Mechanics reach a cart's grease nipples through an opening at each corner of its end panels. Design the leaf that closes it.
- Opening: 292 wide, 286 high, in a 6 mm panel. The leaf shuts flush with the panel's outer face.
- Hinges: two concealed ones, welded to the leaf's back 98 mm above and below mid-height. Their pin lies 25 mm from the opening's hinged edge and 15 behind the outer face. It opens 90°.
- Latch: a bought quarter-turn type with a 22 mm barrel, 42 mm from the opening's other edge and 25 from mid-height, with two M4 screws 30 and 70 mm from the barrel, toward and past mid-height.
- Two corners are left-handed and two right-handed.
- Opened by hand, in oily air. 240 a year.

The hinged edge decides the fit. As the leaf opens, that edge swings inward past the panel. With a 3 mm gap its outer corner would touch the panel's inner edge; with 4.5 mm it passes 1.2 clear. The other three sides keep 3 mm, so the leaf measures 284.5 x 280. It is flat 4 mm S355 without folded edges, about 2.5 kg, laser cut with the 22.3 mm barrel hole and two 4.5 mm screw holes. The outline is symmetrical about mid-height, so the same leaf turned upside down serves the opposite hand, and one cutting program covers all four corners.

The model, in CadQuery:

```python
"""Corner hatch."""

import cadquery as cq

DOOR_T = 4
BUTTON_HOLE = 22.3
DOOR_GAP = 3
HINGE_GAP = 4.5
CORNER_HATCH = (292, 286)
LATCH_IN = 42
LATCH_V = 25
LATCH_SCREWS_V = (-5, -45)
CLEAR = {3: 3.4, 4: 4.5, 5: 5.5, 6: 6.6, 8: 9, 10: 11, 12: 13.5, 16: 17.5, 20: 22, 24: 25}


def latch_holes(leaf, u):
    return (
        leaf.copyWorkplane(cq.Workplane("XY"))
        .pushPoints([(u, LATCH_V)])
        .circle(BUTTON_HOLE / 2)
        .cutThruAll()
        .copyWorkplane(cq.Workplane("XY"))
        .pushPoints([(u, v) for v in LATCH_SCREWS_V])
        .circle(CLEAR[4] / 2)
        .cutThruAll()
    )


def hatch(width, height):
    x0, x1 = HINGE_GAP, width - DOOR_GAP
    leaf = (
        cq.Workplane("XY")
        .center((x0 + x1) / 2, 0)
        .rect(x1 - x0, height - 2 * DOOR_GAP)
        .extrude(DOOR_T)
        .edges("|Z")
        .fillet(2)
    )
    return latch_holes(leaf, width - LATCH_IN)


def make_corner_hatch():
    return hatch(*CORNER_HATCH)


result = make_corner_hatch()
```
